- Joins a turning work frame to the reducer of a welding positioner.
- Datum: the front face, on the turning axis.
- Frame: a steel end plate lies on the front, its round middle 354 mm across and its arms 600 mm from tip to tip, open in its middle 130 mm. It has eight 13 mm holes on a 280 mm circle, in pairs 15° either side of 0, 90, 180 and 270°, and two 8 mm holes on a 200 mm circle at 45 and 225°, for pins that are pressed 10 mm deep into this part.
- Reducer: face 48 mm behind the datum, six M12 threads on a 100 mm circle, spigot 59.97 mm, 4 mm long
- A copper shaft of 24.04 mm, pressed in the centre, takes the weld current.
- Standing housing: 53 mm behind the datum
- Load: half of 300 kg, 1,100 N m peak
- 200 a year

Turned from solid, a disc this deep would be mostly chips, so I cast it and mill both sides. Ductile iron stands the knocks of loading better than grey iron.

The plate is 360 mm across with a 10 mm web, and a hub reaches back 48 mm to the reducer. Six M12 screws go in from the front with their heads sunk, and a 60 mm recess centres the hub.

Twelve ribs stiffen the web, and their places follow the holes. The eight narrow ones run into the 32 mm bosses of the frame's M12 threads, which are 30 mm deep. The four wide ones lie at 45° and its quarter turns, where two of them give the locating pins the depth that the web lacks.

The ribs end 42 mm back, so they pass the housing with 11 mm to spare. The centre is bored 24 mm for the copper shaft's press fit.

The model, in build123d:

```python
"""Faceplate."""

import math
from functools import cache
from build123d import *

def polar(radius, angle):
    return radius * math.cos(math.radians(angle)), radius * math.sin(math.radians(angle))


def circle_of(count, pitch_d, first=0):
    return [polar(pitch_d / 2, first + 360 * k / count) for k in range(count)]


CLEARANCE = {3: 3.4, 4: 4.5, 5: 5.5, 6: 6.6, 8: 9, 10: 11, 12: 13, 16: 18.5}
CAP_HEAD = {3: (5.5, 2.5), 4: (7, 3), 5: (8.5, 4), 6: (10, 5), 8: (13, 6), 10: (16, 8), 12: (18, 10), 16: (24, 14)}  # ISO 4762: head, key
DOWEL = (6, 12, 6)
GUIDE_PIN = (8, 30, 10)
FACEPLATE_D, FACEPLATE_T, FACEPLATE_HUB, FACEPLATE_BOSS = 360, 16, -48, -30
FRAME_SCREWS = [polar(140, a + b) for a in range(0, 360, 90) for b in (-15, 15)]
FRAME_DOWELS = circle_of(2, 200, 45)
OUTPUT_SCREWS = circle_of(6, 100)
ORIGIN = [(0, 0)]


def outline(points):
    """A sketch through (x, y) corners; a third number rounds the corner."""
    runs = []
    for before, here, after in zip([points[-1], *points], points, [*points[1:], points[0]]):
        corner = Vector(here[:2])
        if len(here) == 2:
            runs.append([corner])
            continue
        a, b = ((Vector(p[:2]) - corner).normalized() for p in (before, after))
        half = math.acos(a.dot(b)) / 2
        leg, crown = here[2] / math.tan(half), here[2] / math.sin(half) - here[2]
        runs.append([corner + a * leg, corner + (a + b).normalized() * crown, corner + b * leg])
    return joined(runs)


def joined(runs):
    """A sketch of corners (one point) and arcs (three points), joined by straight lines."""
    edges = []
    for run, after in zip(runs, [*runs[1:], runs[0]]):
        if len(run) == 3:
            edges.append(Edge.make_three_point_arc(*run))
        if (Vector(run[-1]) - Vector(after[0])).length > 1e-6:
            edges.append(Edge.make_line(run[-1], after[0]))
    face = Face(Wire(edges))
    return face if face.normal_at().Z > 0 else joined([run[::-1] for run in runs[::-1]])


def pad(shape, start, end, on=Plane.XY, taper=0, mode=Mode.ADD):
    """Extrudes a sketch or outline between two levels; with a taper it narrows toward the end."""
    prism = extrude(shape if isinstance(shape, Face) else outline(shape), abs(end - start), taper=taper, mode=Mode.PRIVATE)
    return add(on.offset(start) * (prism if end > start else prism.mirror(Plane.XY)), mode=mode)


def spun(profile, at=ORIGIN, on=Plane.XY, mode=Mode.ADD):
    """Revolves a (radius, level) profile about the normal at each place."""
    face = Plane.XZ * (profile if isinstance(profile, Face) else outline(profile))
    solid = revolve(face, Axis.Z, mode=Mode.PRIVATE)
    add([solid.moved(on.location * Pos(*p)) for p in at], mode=mode)


def boss(d, start, end, at=ORIGIN, on=Plane.XY, taper=0, mode=Mode.ADD):
    spun([(0, start), (d / 2, start), (d / 2 - abs(end - start) * math.tan(math.radians(taper)), end), (0, end)], at, on, mode)


def bore(d, start, end, at=ORIGIN, on=Plane.XY, taper=0):
    boss(d, start, end, at, on, taper, Mode.SUBTRACT)


def counterbored(d, start, seat, end, at, on=Plane.XY):
    """Clearance holes for cap screws, whose heads bear at the seat."""
    head, shank = math.ceil(CAP_HEAD[d][0] + 1) / 2, CLEARANCE[d] / 2
    spun([(0, start), (head, start), (head, seat), (shank, seat), (shank, end), (0, end)], at, on, Mode.SUBTRACT)


def dowel_holes(face, way, at, on=Plane.XY, pin=DOWEL):
    """Reamed holes for a dowel's part on one side of a joint, with the drill's run-out beyond them."""
    end, r = face + pin[1] * (way > 0) - pin[2], pin[0] / 2
    spun([(0, face), (r, face), (r, end), (r - 0.1, end), (r - 0.1, end + way), (0, end + way * (1 + 0.35 * r))], at, on, Mode.SUBTRACT)


@cache
def faceplate_casting():
    rim = FACEPLATE_D / 2
    with BuildPart() as ribs:
        for angle in range(45, 405, 90):
            for turn, half in ((0, 11), (30, 5), (60, 5)):
                pad([(60, -half), (rim - 8, -half), (rim - 8, half), (60, half)], -8, -42, Plane.XY.rotated((0, 0, angle + turn)), 2)
        spun([(70, -43), (rim - 14, -FACEPLATE_T - 1), (rim, -FACEPLATE_T - 1), (rim, -43)], mode=Mode.SUBTRACT)
    with BuildPart() as piece:
        spun([(0, 0), (rim, 0), (rim - 0.3, -10), (rim - 4, -10), (rim - 4.3, -FACEPLATE_T - 4), (rim - 16, -FACEPLATE_T - 4), (rim - 18, -10),
              (72, -10), (70, FACEPLATE_HUB), (0, FACEPLATE_HUB)])
        add(ribs.part)
        boss(32, -8, FACEPLATE_BOSS, FRAME_SCREWS, taper=3)
        boss(20, -8, -33, circle_of(4, 264, 45), taper=3)
    return piece.part


with BuildPart() as piece:
    add(faceplate_casting())
    bore(24, FACEPLATE_HUB, 0)
    bore(60, FACEPLATE_HUB, FACEPLATE_HUB + 5)
    counterbored(12, 0, -23, FACEPLATE_HUB, OUTPUT_SCREWS)
    bore(12, FACEPLATE_BOSS, 0, FRAME_SCREWS)
    dowel_holes(0, -1, FRAME_DOWELS, pin=GUIDE_PIN)
    bore(10, -33, 0, circle_of(4, 264, 45))

result = piece.part
```
